- Gives a camera marker a steady footing on the stretchy knitted cover of a soft arm.
- The marker's foot is a disc 11 mm across, with a ball on a short post.
- Place: 96 mm down the arm from the middle of the hub above, at the front left. The cover lies about 33 mm from the arm's axis there.
- One diagonal of the patch stands 17° off the arm's length, with its lower end to the left as seen from outside.
- The cover creases and stretches as the arm bends. The marker must not tilt with each crease, and the arm must stay free to bend.
- Two a year.

A foot fixed straight to knit would rock with every wrinkle, so a stiffer piece has to spread it. Hook tape, 1.5 mm thick, is firm enough to smooth the cloth and still follows the curve of the arm.

The patch is a 23 mm square. Round the 11 mm foot that leaves at least 6 mm on every side for the seam that holds it to the cover. It covers little of the section's length, so the cloth beyond it stretches freely.

It is curved to a radius of 34 mm, close to the cloth beneath. Its outline is turned 17° from a diamond, as the place asks. At two a year it is cut by hand.

The model, in build123d:

```python
"""Slanted patch. A square of hook tape, curved about an axis along x.

The origin is the middle of its underside, on the cloth; x points down the arm and z outward.
"""

import math
from typing import NamedTuple
from build123d import *

class Section(NamedTuple):
    name: str
    length: float  # from hub to hub
    bend: float  # as it stands; plus swings the tip to the right
    muscles: tuple  # azimuths; the first muscle is the one that pulls
    swing: float  # range from straight, in any direction
    sleeve_d: float
    sleeve_bore: float
    braid_d: float  # over a muscle, when the section is straight
    braid: float  # angle of its strands to its axis then
    eye_d: float  # in the guides: a muscle fills it just past the end of the swing, and is necked by it from there on
    rod_d: float  # of the spine, which bears all three muscles at full pressure


UPPER = Section("Upper", 195, 4, (0, 120, 240), 30, 54, 48, 15.5, 23, 19.5, 3.5)
MIDDLE = Section("Middle", 210, -17, (180, 300, 60), 45, 54, 48, 15.5, 24, 20.2, 3.5)
STRAP_T = 1.5
PATCH_SIDE, PATCH_R = 23, 34
PATCHES = {  # s, azimuth, radius of the cloth under it, turn from a diamond
    UPPER: ((96, -117, 33, -17), (95, -25, 36.5, 0), (96, 159, 33, 0), (96, 70, 34.5, 0)),
    MIDDLE: ((79, -163, 36.5, 0), (84, -51, 33.5, 0), (82, 73, 33, 0)),
}


def polar(r, azimuth):
    return r * math.cos(math.radians(azimuth)), r * math.sin(math.radians(azimuth))


def steps(start, end, about):
    count = round((end - start) / about)
    return [start + (end - start) * k / count for k in range(count + 1)]


def patch_corners(turn):
    """In the flat: x along the arm, y round it."""
    return [polar(PATCH_SIDE / math.sqrt(2), turn + 90 * k) for k in range(4)]


turn = PATCHES[UPPER][0][3]

wrap = lambda x, y, r: Vector(x, r * math.sin(y / PATCH_R), r * math.cos(y / PATCH_R) - PATCH_R)
corners = patch_corners(turn)
with BuildPart() as patch:
    with BuildSketch(Plane.YZ):
        with Locations((0, -PATCH_R)):
            Circle(PATCH_R + STRAP_T)
            Circle(PATCH_R, mode=Mode.SUBTRACT)
    extrude(amount=PATCH_SIDE, both=True)
    outlines = [
        Wire([Edge.make_spline([wrap(ax + (bx - ax) * t, ay + (by - ay) * t, r) for t in steps(0, 1, 0.25)]) for (ax, ay), (bx, by) in zip(corners, corners[1:] + corners[:1])])
        for r in (PATCH_R - 10, PATCH_R + 10)
    ]
    add(Solid.make_loft(outlines, ruled=True), mode=Mode.INTERSECT)

result = patch.part
```
